A vacuum pump's rotor needs a shaft that turns at 60,000 rpm and reaches 90 °C. Measured up from the lower face of its 8 x 22 x 7 mm ball bearing, it carries a motor magnet of 12 mm bore from 31 to 53 mm, with the 1 mm rim of the magnet's sleeve above it, then a hub and discs in 7075 aluminium with bores of 24 mm (64 to 74 mm), 24.5 mm (to 94 mm), 25 mm (to 120 mm) and 40 mm (to 156 mm), all of which grow by up to 0.04 mm on the radius at speed; an M6 x 1 nut holds the bearing from below. The top surrounds a fixed 27 mm post that reaches down to 131.5 mm, holds magnet rings of 34 mm outside diameter from 137 to 153 mm, a cover ring of the same diameter on them up to 156 mm and an 8 mm pin sunk 10 mm below a floor at 130 mm, must allow balancing, and ends below a fixed spider at 160 mm.

Everything on this shaft must stay tight at speed and when warm. It is turned from 7075-T6, the alloy of the discs, so even heating leaves their fits unchanged. Each seat for the hub and discs is 0.05 mm larger on the radius than its bore, which leaves at least 0.01 mm after the bores have grown.

The seats step up from 24.1 to 40.1 mm towards the top. Each disc is fitted from below and slides freely until it reaches the seat of its own size. A 50 mm crown stops the uppermost disc.

The top is a cup with a wall of 3.1 mm around the magnets, which sit 0.04 mm tight on the radius so that they stay in compression.

The crown is 2.5 mm high and ends 1.5 mm below the spider. Twelve M2 holes in it take balance weights, and two 2.2 mm holes take a pin spanner while the nut is tightened.

CAD program (build123d, mm):

```python
"""Shaft. Its lower end is at z = 0, 12.5 mm below the bearing's lower face; named heights such as BEARING_Z count from 8.5 mm below that end."""

from collections import namedtuple
from itertools import accumulate
from build123d import *

BREAK = 0.3
RACE_FIT = 0.003
Stage = namedtuple("Stage", "blades angle height thick root collar bore slot vanes vane_angle")
LOWER = Stage(blades=30, angle=20, height=4, thick=0.8, root=46, collar=20, bore=12.25, slot=6, vanes=16, vane_angle=20)
MIDDLE = Stage(blades=28, angle=30, height=6, thick=1, root=38, collar=20, bore=12.5, slot=7, vanes=18, vane_angle=30)
INLET = Stage(blades=24, angle=45, height=10, thick=0.9, root=32, collar=28, bore=20, slot=8, vanes=20, vane_angle=40)
STAGES = [LOWER, LOWER, MIDDLE, MIDDLE, INLET, INLET]
HUB_TOP = 95
HUB_SEAT = 12
LEAD_IN = 0.5
SHRINK, MAGNET_FIT = 0.05, 0.04  # on the radius; at full speed a bore grows 0.02 to 0.04 on average, and the magnets stay in compression
STAGE_Z = list(accumulate((s.slot + s.height for s in STAGES), initial=HUB_TOP))
BOND = 0.03
BOSS_H = 10
WEIGHT_HOLES = 12
WEIGHT_L = 2.5
TOP_WEIGHT_R = 22.5
CROWN_R = 25
SPANNER_HOLE = 2.2
CROWN_TOP = STAGE_Z[-1] + WEIGHT_L
BEARING_Z = 21
BEARING_W = 7
NUT_R = 3
NUT_PILOT = 3
MOTOR_Z = 52
MOTOR_H = 22
POLE_R, POLE_BORE, POLE_CUP = 9, 6, MOTOR_H + 1
MAGNET_Z = 158
MAGNET_R = 17
PIN_R = 4
PIN_HOLE = 11.5
CUP_FLOOR = 151
SHAFT_Z = 8.5
SEATS = [(HUB_SEAT, HUB_TOP - BOSS_H, HUB_TOP - LEAD_IN / 2), (LOWER.bore, HUB_TOP, STAGE_Z[2] - LEAD_IN / 2), (MIDDLE.bore, STAGE_Z[2], STAGE_Z[4])]
SHAFT = [(r, z - SHAFT_Z) for r, z in [
    (NUT_R - 0.4, SHAFT_Z), (NUT_R, SHAFT_Z + 0.4), (NUT_R, BEARING_Z - NUT_PILOT), (3.7, BEARING_Z - NUT_PILOT), (3.99, BEARING_Z - NUT_PILOT + 0.5), (3.99, BEARING_Z),
    (4 + RACE_FIT, BEARING_Z + 0.5), (4 + RACE_FIT, BEARING_Z + BEARING_W), (POLE_BORE - BOND, BEARING_Z + BEARING_W), (POLE_BORE - BOND, MOTOR_Z + POLE_CUP),
    (POLE_R, MOTOR_Z + POLE_CUP), (POLE_R, HUB_TOP - BOSS_H - 3), *[(r + SHRINK, z) for r, *ends in SEATS for z in ends],
    (INLET.bore - 0.3, STAGE_Z[4]), (INLET.bore + SHRINK, STAGE_Z[4] + 1), (INLET.bore + SHRINK, STAGE_Z[-1]), (CROWN_R, STAGE_Z[-1]),
    (CROWN_R, CROWN_TOP - BREAK), (CROWN_R - BREAK, CROWN_TOP)]]
SHAFT_CUP = [(r, z - SHAFT_Z) for r, z in [(PIN_R, CUP_FLOOR), (14.5, CUP_FLOOR), (14.5, MAGNET_Z), (MAGNET_R - MAGNET_FIT, MAGNET_Z), (MAGNET_R - MAGNET_FIT, STAGE_Z[-1]),
                                           (MAGNET_R + LEAD_IN, CROWN_TOP - BREAK), (MAGNET_R + LEAD_IN + BREAK, CROWN_TOP)]]
SHAFT_RELIEF = (NUT_R - 0.7, BEARING_Z - NUT_PILOT - SHAFT_Z - 2, 2)


def outline(corners):
    """The face inside these corners."""
    with BuildSketch() as sketch:
        with BuildLine():
            Polyline([c[:2] for c in corners], close=True)
        make_face()
        for x, y, radius in (c for c in corners if len(c) == 3):
            fillet(sketch.vertices().sort_by_distance((x, y, 0))[0], radius)
    return sketch.face()


def section(outside, inside=0):
    """Half the section of a turned piece; inside is a profile or the radius of a plain bore."""
    if not isinstance(inside, list):
        inside = [(inside, outside[0][1]), (inside, outside[-1][1])]
    return Plane.XZ * outline([*outside, *inside[::-1]])


def groove(root, low, width, mouth):
    return section([(mouth, low), (mouth, low + width)], root)


floor = CUP_FLOOR - SHAFT_Z
with BuildPart() as part:
    revolve(section(SHAFT, [(0, 0), (0, floor - PIN_HOLE), (PIN_R, floor - PIN_HOLE), *SHAFT_CUP]))
    revolve(groove(*SHAFT_RELIEF, 3), mode=Mode.SUBTRACT)
    with Locations((0, 0, CROWN_TOP - SHAFT_Z)):
        with PolarLocations(TOP_WEIGHT_R, WEIGHT_HOLES):
            Hole(1)
        with PolarLocations(TOP_WEIGHT_R, 2, 180 / WEIGHT_HOLES):
            Hole(SPANNER_HOLE / 2)

result = part.part
```
